A display racing quadcopter needs a tail fin, so that a glance tells front from back.

Datum: the upper face of the roof plate, at the fin's front end; x runs aft.

- Seat in the plate: 17.3 x 5.7 mm, 0.8 mm deep, with 0.5 mm corner radii, from x = -0.15 to 17.15.
- An antenna stands behind it. Its cap, 4.7 mm across, is centred at x = 19.1 between 7.8 and 9.6 mm up.
- The gift box leaves 16 mm above the plate.
- A stray finger may push 2 N sideways at the highest point.
- It should contrast with the black plate, and there will be no painting.
- 50 a year, from a 3D-printing workshop with a 0.4 mm nozzle.

A fin wants to be thin at the top and needs a broad base for glue, so the section runs from a 0.9 mm crest through 1.3 mm at 4.4 mm up, then flares at R6 into a foot 5.4 mm wide. The foot fills the seat with 0.3 mm to spare.

In profile a hollow ramp rises from the front to a blunt peak 11 mm up, and a steep back drops to a low rounded heel. The back stays more than 1 mm clear of the antenna's cap.

I print it in red PLA standing on its foot, which needs no support. The layers then lie across a sideways push. At 7 mm up the blade is about 5.4 mm long and 1.1 mm thick, and 2 N gives about 7 MPa, which bonded layers can take. The edges of ramp and back are rounded at 0.4 mm.

The part in CadQuery (millimetres):

```python
"""Fin."""

import cadquery as cq

LEAD_IN = 0.3  # chamfer on pins, sockets and bed edges
FIN_SEAT_DEPTH = 0.8
FIN_L, FIN_W, FIN_H = 17, 5.4, 11
FIN_NOSE_H = 0.5
FIN_RAMP = [(4.1, 1.8), (8.3, 5), (11.5, 8.7)]
FIN_PEAK_FROM, FIN_PEAK_TO = 13.7, 15
FIN_BACK = (15.5, 6.6)
FIN_STEP, FIN_STEP_R, FIN_HEEL_H = (16.2, 3), 1.5, 1.8  # the back ends on a rounded heel
FIN_CREST_T, FIN_BLADE_T = 0.9, 1.3
FIN_FLARE_H, FIN_FLARE_R = 4.4, 6
FIN_CORNER_R, FIN_EDGE_R = 0.5, 0.4

# Side outline: a hollow ramp to a blunt peak, and a steep back that ends on a heel
outline = (
    cq.Workplane("XZ")
    .moveTo(0, FIN_NOSE_H)
    .spline([*FIN_RAMP, (FIN_PEAK_FROM, FIN_H)], includeCurrent=True)
    .lineTo(FIN_PEAK_TO, FIN_H)
    .threePointArc(FIN_BACK, FIN_STEP)
    .radiusArc((FIN_L, FIN_HEEL_H), FIN_STEP_R)
    .lineTo(FIN_L, -FIN_SEAT_DEPTH)
    .lineTo(0, -FIN_SEAT_DEPTH)
    .close()
    .extrude(FIN_W, both=True)
)

# Section: a thin blade that flares out into the foot
section = (
    cq.Workplane("YZ")
    .moveTo(0, -FIN_SEAT_DEPTH)
    .lineTo(FIN_W / 2, -FIN_SEAT_DEPTH)
    .lineTo(FIN_W / 2, FIN_NOSE_H)
    .radiusArc((FIN_BLADE_T / 2, FIN_FLARE_H), FIN_FLARE_R)
    .lineTo(FIN_CREST_T / 2, FIN_H)
    .lineTo(0, FIN_H)
    .mirrorY()
    .extrude(FIN_L)
)

# Round corners of the foot
foot = (
    cq.Workplane("XY", origin=(0, 0, -FIN_SEAT_DEPTH))
    .box(FIN_L, FIN_W, FIN_H + FIN_SEAT_DEPTH, centered=(False, True, False))
    .edges("|Z")
    .fillet(FIN_CORNER_R)
)
fin = outline.intersect(section).intersect(foot)
fin = fin.faces("<Z").edges().chamfer(LEAD_IN)

# Blends where the ramp and the back meet the flanks
rising = fin.edges().filter(lambda e: e.BoundingBox().zlen > FIN_BLADE_T and e.Center().z > FIN_HEEL_H)
fin = rising.filter(lambda e: abs(e.Center().y) > FIN_CREST_T / 4).fillet(FIN_EDGE_R)

result = fin
```
